Each bore end of an air cylinder needs a closure that also guides and seals the rod. Datum: the shoulder bearing on the snap ring; inward is positive.
- Bore: 17 mm to a depth of 5 mm, then a 30 degree cone to a honed 16 mm. A port recess begins 27 mm in.
- The snap ring leaves a 14.3 mm opening.
- The 8 mm rod must line up with the piston in the same bore.
- It holds a pressed bush 8 x 10 x 12, a rod seal 8 x 12 x 3 whose wiper reaches 2.6 mm outward, and an O-ring 13.5 x 1.5.
- A cushion, 13 mm across with a 14 mm bead 0.9 mm high at its base, snaps in. It is 8.5 mm long and its face stands at 35 mm.
- Load: 15 bar proof, and about 0.5 kN when the piston strikes the cushion.
- Quantity: 8,000 a year.

Alignment decides this part. The body is 15.95 mm in diameter and centres in the honed bore that the piston runs in. It is turned from 6061-T6 bar, with the centring diameter, bush seat and seal groove in one chucking, so they share an axis. It is then anodised.

The bush goes in from outside through a 10.4 mm collar and stops on a shoulder 16.5 mm deep. The rod seal sits outboard of it in a 12 mm groove, and its wiper reaches out through the collar. A 13 mm nose passes inside the snap ring.

The O-ring groove is 13.6 mm in diameter, which leaves 1.2 mm for a 1.5 mm cord, a 20% squeeze. It lies 22 to 24 mm in, short of the port recess. The head is 4.8 mm long, slightly less than the mouth, so the cover can be pushed in while the ring seats. The cushion's seat is 2 mm deep, with a groove at its floor for the bead.

The part in CadQuery (millimetres):

```python
"""Cover. Closes one end of a bore, and carries rod seal, guide bush and cushion."""

import math
import cadquery as cq

BORE = 16
EDGE = 0.3  # broken edges and lead-ins
SEAL_LEAD = 30  # slope of the cones that seals pass, degrees
MOUTH_D = 17
NOSE_D, NOSE_L, NOSE_R = 13, 1.5, 0.8
COLLAR_D = 10.4  # the wiper lip reaches out through it
COVER_L, COVER_D = 28.5, BORE - 0.05  # centres in the cylinder bore
HEAD_D, HEAD_L = MOUTH_D - 0.1, 4.8  # it can be pushed in 0.3 to let the snap ring seat
COVER_BORE = 8.5
GLAND_Z, GLAND_D, GLAND_W = 1, 12, 3.15  # rod seal groove
BUSH_OD = 10
BUSH_FLOOR = 16.5
COVER_GROOVE_Z, COVER_GROOVE_D, COVER_GROOVE_W = 22, 13.6, 2
CUSHION_SEAT_D, CUSHION_SEAT_DEPTH = 13.2, 2
BEAD_GROOVE_DEPTH, BEAD_GROOVE_W = 0.5, 1.1


def cone_length(step):
    """Length of a seal lead-in that changes the radius by step."""
    return step / math.tan(math.radians(SEAL_LEAD))


def half_section(*corners):
    """A profile to revolve about z, from (diameter, z) corners."""
    return cq.Workplane("XZ").polyline([(d / 2, z) for d, z in corners]).close()


def groove(inner_d, outer_d, z, width):
    return half_section(
        (inner_d, z), (outer_d, z), (outer_d, z + width), (inner_d, z + width)
    ).revolve(360, (0, 0, 0), (0, 1, 0))


seat_z = COVER_L - CUSHION_SEAT_DEPTH
cover = (
    half_section(
        (COLLAR_D, -NOSE_L), (NOSE_D, -NOSE_L), (NOSE_D, 0), (HEAD_D, 0), (HEAD_D, HEAD_L),
        (COVER_D, HEAD_L + cone_length((HEAD_D - COVER_D) / 2)), (COVER_D, COVER_L - EDGE), (COVER_D - 2 * EDGE, COVER_L),
        (CUSHION_SEAT_D + 2 * EDGE, COVER_L), (CUSHION_SEAT_D, COVER_L - EDGE), (CUSHION_SEAT_D, seat_z), (COVER_BORE, seat_z),
        (COVER_BORE, BUSH_FLOOR), (BUSH_OD, BUSH_FLOOR), (BUSH_OD, GLAND_Z + GLAND_W + cone_length((COLLAR_D - BUSH_OD) / 2)),
        (COLLAR_D, GLAND_Z + GLAND_W))
    .revolve(360, (0, 0, 0), (0, 1, 0))
    .faces("<Z").edges(cq.selectors.RadiusNthSelector(-1)).fillet(NOSE_R)
    # Grooves for rod seal, O-ring and cushion
    .cut(groove(BUSH_OD, GLAND_D, GLAND_Z, GLAND_W))
    .cut(groove(COVER_GROOVE_D, BORE, COVER_GROOVE_Z, COVER_GROOVE_W))
    .cut(groove(BUSH_OD, CUSHION_SEAT_D + 2 * BEAD_GROOVE_DEPTH, seat_z, BEAD_GROOVE_W))
)

result = cover
```
